The rotor of a benchtop centrifuge drops onto a drive head. Two pins in the head each have two jobs: a locking pawl swings on them, and their upper ends turn the rotor. Heights are from the head's top face.
- Head: 4 mm holes, 19.5 mm deep, 8.5 mm from the axis. An M3 set screw comes in from the side at -15 mm.
- Pawl: 4.1 mm bore, from -11.4 to -5 mm.
- Rotor: eight 4.2 mm holes, straight from +2.2 to +8.5 mm. Their 45° funnels open downward and meet in sharp ridges.
- Users don't aim: wherever the rotor lands, its weight, only 27 N without the buckets, must turn the spindle into line.
- Torque: 1.5 N m, so 1,500 / (2 x 8.5) = 88 N on each pin.
- Spilt samples can reach the pins, which must be replaceable.
- 6,000 a year.

Because the pin meets ridges at its tip and a moving pawl at its side, it has to be hard, and because of spills it has to be stainless. So it is 420 steel, turned, hardened and ground to 3.98 mm, which slides into the head's 4 mm hole.

The upper end is a point with sides at 30° to the axis. That is slimmer than the 45° funnels, so only the tip touches them and slides up into the hole. The tip is just 0.3 mm wide and finds little to rest on where two funnels meet.

The full diameter goes up to 4.8 mm above the head, well into the straight part of the rotor's hole, so the torque doesn't load the point. Even at that height 88 N bends the pin by only 88 x 4.8 / 6.2 mm³ = 68 MPa.

Near the foot is a neck, 3.2 mm in diameter and 3.15 mm long. The set screw enters it and holds the pin endwise; once it is loosened, the pin comes out upward.

The part in CadQuery (millimetres):

```python
"""Pawl pin. Pivot and drive dog: its point finds a hole of the rotor, and a set screw in its neck holds it.
Heights here count from 23.5 mm below the head's top face."""

from math import radians, tan
import cadquery as cq

PIN_D, PIN_Z, PIN_TIP_R, NECK_D, NECK_Z = 3.98, (5, 31.5), 0.15, 3.2, 8.5

PIN_POINT = PIN_Z[1] - (PIN_D / 2 - PIN_TIP_R) / tan(radians(30))
NECK = (NECK_Z - 1.575, NECK_Z + 1.575)

r, (low, top) = PIN_D / 2, PIN_Z

result = (
    cq.Workplane("XZ")
    .polyline([(0, low), (r, low), (r, NECK[0]), (NECK_D / 2, NECK[0]), (NECK_D / 2, NECK[1]), (r, NECK[1]), (r, PIN_POINT), (PIN_TIP_R, top), (0, top)])
    .close()
    .revolve(360, (0, 0, 0), (0, 1, 0))
)
```
